A diving lamp needs a clear front that withstands 1.0 MPa of sea water and the odd knock. It drops into a recess 26.2 mm across and 1 mm deep, lies on an O-ring of 23.5 mm mean diameter, and spans a 20.2 mm opening; a bezel with a 21 mm opening holds its rim down from outside, with up to 3.5 mm of depth for it above the recess. A 15 W LED shines through from about 7 mm behind. 300 are used each year.

Glass would chip at a knock and acrylic could crack, so I choose polycarbonate. A plain disc cut by router from polished sheet is enough, with the protective film left on, so that both faces stay clear without any polishing.

Thickness follows from pressure. For a disc resting freely round the 20.2 mm opening, the stress is 1.26 × 1.0 × (10.1/3)² = 14 MPa at 3 mm; polycarbonate yields near 60. 

The diameter is 26 mm, which leaves 0.1 mm all round in the recess. With 1 mm sunk, 2 mm stand above the recess for the bezel to centre on. There are no holes or steps to start a crack.

The model, in OpenSCAD:

```openscad
// Upper lamp window.

$fn = 96;

window_d = 26;
window_t = 3;

cylinder(d = window_d, h = window_t);
```
